- Three M4 screws hold a live aluminium heat sink on earthed posts. At each screw one of these parts sits below the plate and an identical one above, to insulate and centre it.
- Plate: 4 mm thick, holes 6.8 mm at the underside and 7.2 mm at the top.
- Posts: 10 mm across, 4 mm below the plate.
- On the upper part lies a conical spring washer 9 mm across.
- Clamp force about 1.25 kN, to be kept for years with the plate at up to 150 °C.
- At least 1 mm between live and earthed metal, wherever the pieces shift.
- 120,000 a year.

Lasting pressure at 150 °C rules out ordinary nylon, which would creep and let the screw go slack. PPS with 40% glass keeps its shape and is moulded ready to use.

The bush is a collar 10 mm across and 4 mm high, which fills the gap between post and plate. On the plate's upper side the collar bears on 38 mm2, so 1.25 kN gives 33 MPa.

A spigot 6.6 mm across enters the plate and centres it. It is 1.8 mm long, so two of them from opposite sides leave 0.4 mm between their ends. They never meet, and the clamp force always goes through the plate.

The bore is 4.5 mm for the M4 screw, which leaves the spigot a wall of 1.05 mm. If screw, bush and plate all shift to one side, that wall still keeps live and earthed metal 1 mm apart.

The collar tapers by 1° outside and in its bore to leave the mould. The spigot, at 1.8 mm, is short enough to come out straight, inside and out.

CAD program (FreeCAD, mm):

```python
"""Plate bush."""

from math import radians, tan

import FreeCAD as App
import Part
from FreeCAD import Vector

CLEAR = {3: 3.2, 4: 4.5, 5: 5.5, 6: 6.6}
DRAFT = 1.5
PLATE_T, PLATE_SEAT, POSITIVE_Z = 4, 55, 59
BUSH_D, BUSH_SPIGOT_D, BUSH_H = 10, 6.6, POSITIVE_Z - PLATE_SEAT


def lean(height, angle=DRAFT):
    return height * tan(radians(angle))


def ring(bore, outside, height):
    return Part.makeCylinder(outside / 2, height).cut(Part.makeCylinder(bore / 2, height))


def collar(bore, d, height):
    body = Part.makeCone(d / 2, d / 2 - lean(height, 1), height)
    return body.cut(Part.makeCone(bore / 2, bore / 2 + lean(height, 1), height))


spigot_l = PLATE_T / 2 - 0.2
spigot = ring(CLEAR[4], BUSH_SPIGOT_D, spigot_l).translated(Vector(0, 0, -spigot_l))
bush = collar(CLEAR[4], BUSH_D, BUSH_H).fuse(spigot).removeSplitter()

result = bush
Part.show(result)
```
